Behind this grille a rubber flap lets water out of a pool cleaner's hull when it is lifted. The grille guards the flap against knocks from the pool's edge and holds its seat in place.

Datum: bottom centre of the opening in the hull's rear wall.
- Opening: 121 wide, lower corners of radius 20, above them sides that lean outward by 2 degrees, open at the top; the shell's edge passes 38.6 above the datum. The wall is 2.5 thick and flares outward by 8 between 19 and 34 up.
- Flap: 1 thick, hung inside from four screws, 31 up, at 9 and 45 to each side. It swings outward.
- Flap seat: a plate inside the hull, its face 5.1 in from the wall's outer face at the datum, with 5.4 mm collars, 1 high, at those screws. It is fastened to the grille by 2.9 mm thread-forming screws from inside, with the wall clamped between.
- Seat windows, to be left open: five, 14 wide and 16 high, centred 15 up at a pitch of 18.
- Sun and chlorinated water; 30,000 a year.

The wall has to be clamped between grille and seat, so the grille is a plug with a flange. The plug enters the opening with 0.2 mm of play, and the flange laps 4.5 mm over the wall outside, about 2 mm thick. It follows the wall's flare. ASA, injection moulded, suits the sun and this shape.

If the plug's end and the bosses touched the seat at once, the flange would stay 0.1 mm off the wall, so the grille would be held but the wall wouldn't be clamped. They therefore end 0.2 mm sooner: the screws draw the flange onto the wall first, then bend the seat the last 0.1 mm onto the bosses. The corner behind the flange has a radius of only 0.2 mm, within the plug's play, so it doesn't ride on the opening's edge.

Six upright ribs, 2.2 mm thick, stand at the windows' pitch of 18 mm and fall between them, so no window is covered. They begin 3 mm outside the flap, which leaves it room to swing.

Toward the top each rib widens into a boss. Four of these, at 9 and 45 mm to each side, take the seat's screws and bear on its collars, so clamping doesn't crush the rubber. All six are cored out from behind, to avoid thick lumps that would sink. Measured from the seat's face, the screw holes go in 11.5 mm, the round cores below them 9 and the flat ones above 13, which leaves 2.5 to 3.2 mm to the outer face. Cores 1.5 to 2.5 mm shallower would leave 4 to 6 mm, which would still sink there. A bar joins the rib tops where the opening has no edge of its own.

CAD program (FreeCAD, mm):

```python
"""Vent grille, drawn in its place in the cleaner: z is up and +y points out of the rear wall. The datum, at the bottom centre of the opening, lies at about (0, 164.6, 121) on the wall's outer face."""

import math
import FreeCAD as App
import Part
from FreeCAD import Vector

DRAFT = 1.0
CORE_DRAFT = 0.55
ROOT = 0.8
SMALL_PILOT = 2.3
SLOPE = math.tan(math.radians(7))
RIM_Z = 138.5
CREASE_Z, FLARE_Z, BAND_Z, TUB_TOP = 86, RIM_Z - 18.5, RIM_Z - 4.5, RIM_Z + 3.38  # heights of the hull's outlines at y = 0, up to the rim
TUB_REAR = 165
FLARE_R = 8
BAND_R = 4.5
TUB_ROWS = [  # height at y = 0, slope, rear end, rise per wall
    (CREASE_Z, 0, TUB_REAR - 1, 0),
    (FLARE_Z, SLOPE, TUB_REAR, 0.75),
    (BAND_Z, SLOPE, 173, 0.75),
    (TUB_TOP, SLOPE, 173.2, 0.4),
]
VENT_W, VENT_Z, VENT_R, VENT_FRAME, VENT_RIBS, VENT_PITCH = 60.5, 121, 20, 4.5, 6, 18
VENT_BEAD, VENT_BEAD_TOP = 1.2, 160
VENT_SEAT_Y, VENT_SCREW_Z, VENT_TOP = 159.5, 152, 159.5
VENT_END = VENT_SEAT_Y + 0.2  # plug and bosses end short of the seat, so that the screws draw the flange onto the wall first


def lean(height, angle=DRAFT):
    return abs(height) * math.tan(math.radians(angle))


def polar(r, angle):
    return r * math.cos(math.radians(angle)), r * math.sin(math.radians(angle))


def line(a, b):
    return Part.LineSegment(a, b).toShape()


def arc(a, b, c):
    return Part.Arc(a, b, c).toShape()


def peg(at, d, length, draft=DRAFT):
    """A round pin hole along +y, d across at its start, that narrows along its way."""
    return Part.makeCone(d / 2, d / 2 - lean(length, draft), length, at, Vector(0, 1, 0))


def prism(points):
    """A block from x = -100 to 100 with its outline given in y and z."""
    corners = [Vector(-100, y, z) for y, z in points]
    return Part.Face(Part.makePolygon(corners + corners[:1])).extrude(Vector(200, 0, 0))


def oblong(y, x, z, half_x, half_z, r):
    """A rectangle about (x, z) with corners of radius r."""
    corners = [(x + a * (half_x - r), z + b * (half_z - r), turn) for a, b, turn in ((1, 1, 0), (-1, 1, 90), (-1, -1, 180), (1, -1, 270))]
    if not r:
        points = [Vector(u, y, v) for u, v, turn in corners]
        return Part.makePolygon(points + points[:1])
    arcs = []
    for u, v, turn in corners:
        arcs.append([Vector(u + du, y, v + dv) for du, dv in (polar(r, turn + a) for a in (0, 45, 90))])
    edges = []
    for bend, after in zip(arcs, arcs[1:] + arcs[:1]):
        edges += [arc(*bend), line(bend[2], after[0])]
    return Part.Wire(edges)


def pad(x, z, half_x, half_z, start, end, r=0, draft=DRAFT):
    """A drafted block along y: it has its sizes at start, and narrows toward end."""
    less = lean(end - start, draft)
    ends = [oblong(y, x, z, half_x - d, half_z - d, max(r - d, 0.3) if r else 0) for y, d in ((start, 0), (end, less))]
    return Part.makeLoft(ends, True, True)


def inset(points, d):
    """A convex outline in x and z, counterclockwise, drawn in by d."""
    moved = []
    for a, b, c in zip(points[-1:] + points[:-1], points, points[1:] + points[:1]):
        m = Vector(a.z - b.z, 0, b.x - a.x).normalize()
        n = Vector(b.z - c.z, 0, c.x - b.x).normalize()
        moved.append(b + (m + n) * (d / (1 + m.dot(n))))
    return moved


def bend(a, b, c, r):
    """Start, middle and end of the arc that rounds the corner b between a and c."""
    u, v = (a - b).normalize(), (c - b).normalize()
    half = u.getAngle(v) / 2
    middle = (u + v).normalize()
    reach = r / math.tan(half)
    return b + u * reach, b + middle * (r / math.sin(half) - r), b + v * reach


def tub_hull(wall=0.0):
    """The hull behind the vent, where its rear wall runs straight along x."""
    points = []
    for z0, slope, rear, upward in TUB_ROWS:
        y = rear - wall / math.hypot(1, slope)
        points.append(Vector(-100, y, z0 + wall * upward + slope * y))
    crease, flare, band, top = points
    low, high = Vector(-100, 100, crease.z), Vector(-100, 100, top.z)
    a = bend(crease, flare, band, FLARE_R + wall)
    b = bend(flare, band, top, BAND_R - wall)
    outline = Part.Wire([
        line(low, crease),
        line(crease, a[0]),
        arc(*a),
        line(a[2], b[0]),
        arc(*b),
        line(b[2], top),
        line(top, high),
        line(high, low),
    ])
    return Part.Face(outline).extrude(Vector(200, 0, 0))


def vent_outline(grow, y0, y1, draft=0.0):
    """The U of the rear vent, open upward, as a solid from y0 to y1."""
    ends = []
    for y, g in ((y0, grow), (y1, grow - lean(y1 - y0, draft))):
        x, z, r = VENT_W - VENT_R, VENT_Z + VENT_R, VENT_R + g
        right, left = [[Vector(s * (x + u), y, z + v) for u, v in (polar(r, a) for a in (-90, -46, -2))] for s in (1, -1)]
        tops = [Vector(s * (VENT_W + g + lean(50, 2)), y, z + 50) for s in (1, -1)]
        ends.append(Part.Wire([
            line(left[0], right[0]),
            arc(*right),
            line(right[2], tops[0]),
            line(tops[0], tops[1]),
            line(tops[1], left[2]),
            arc(*left[::-1]),
        ]))
    return Part.makeLoft(ends, True, True)


def touches(shape, edge):
    """Whether the middle of an edge lies on the skin of a solid."""
    middle = edge.valueAt((edge.FirstParameter + edge.LastParameter) / 2)
    return shape.Shells[0].distToShape(Part.Vertex(middle))[0] < 0.01


VENT_XS = [(k - (VENT_RIBS - 1) / 2) * VENT_PITCH for k in range(VENT_RIBS)]

seat = tub_hull(-0.1)
plug = vent_outline(-0.2, 176, VENT_END, 0.6)
grille = vent_outline(VENT_FRAME, 160, 180, DRAFT).cut(seat).fuse(plug)
grille = grille.cut(vent_outline(-2.4, VENT_SEAT_Y, 180, -0.6))

bars = [pad(0, VENT_TOP, VENT_W - 1, 2.4, VENT_END + 1, 176, 0, 0.6)]  # top bar
for x in VENT_XS:
    bars.append(pad(x, 137, 1.1, 14.2, TUB_REAR - 1.5, 176))
    # each rib widens into a screw boss
    head = [Vector(x + s * u, VENT_END + 1, z) for s in (1, -1) for u, z in ((1, 141), (3.6, 147), (4.2, VENT_TOP - 1))[::s]]
    tip = [p + Vector(0, 16, 0) for p in inset(head, lean(16, 0.6))]
    bars.append(Part.makeLoft([Part.makePolygon(p + p[:1]) for p in (head, tip)], True, True))
grille = grille.multiFuse(bars)

room = tub_hull(-2).common(prism([(150, 0), (176, 0), (176, VENT_TOP - 0.2), (VENT_END + 1, VENT_TOP), (150, VENT_TOP)]))
grille = grille.common(room).removeSplitter()

# behind the flange, within the plug's play, so that it clears the opening's edge
grille = grille.makeFillet(ROOT / 4, [e for e in grille.Edges if touches(plug, e) and touches(seat, e)])
# under the top bar
grille = grille.makeFillet(ROOT, [e for e in grille.Edges if e.BoundBox.YLength > 10 and 156 < e.CenterOfMass.z < 158])

# a raised bead round the opening
bead = vent_outline(-0.4, 160, 180, DRAFT).cut(vent_outline(-2, 160, 180, -DRAFT)).cut(tub_hull(-1))
bead = bead.common(tub_hull(-2 - VENT_BEAD))
bead = bead.common(prism([(150, 0), (180, 0), (180, VENT_BEAD_TOP - 0.02 * 180), (150, VENT_BEAD_TOP - 0.02 * 150)]))
grille = grille.fuse(bead).removeSplitter()

cores = []
for x in VENT_XS:  # cored out from behind
    cores.append(peg(Vector(x, VENT_SEAT_Y, VENT_SCREW_Z), SMALL_PILOT + 0.1, 11.5, CORE_DRAFT))
    cores.append(peg(Vector(x, VENT_SEAT_Y, 147.8), 3, 9))
    cores.append(pad(x, 156.3, 2.2, 1.4, VENT_SEAT_Y, VENT_SEAT_Y + 13, 0.8))
grille = grille.cut(cores)

result = grille.removeSplitter()
Part.show(result)
```
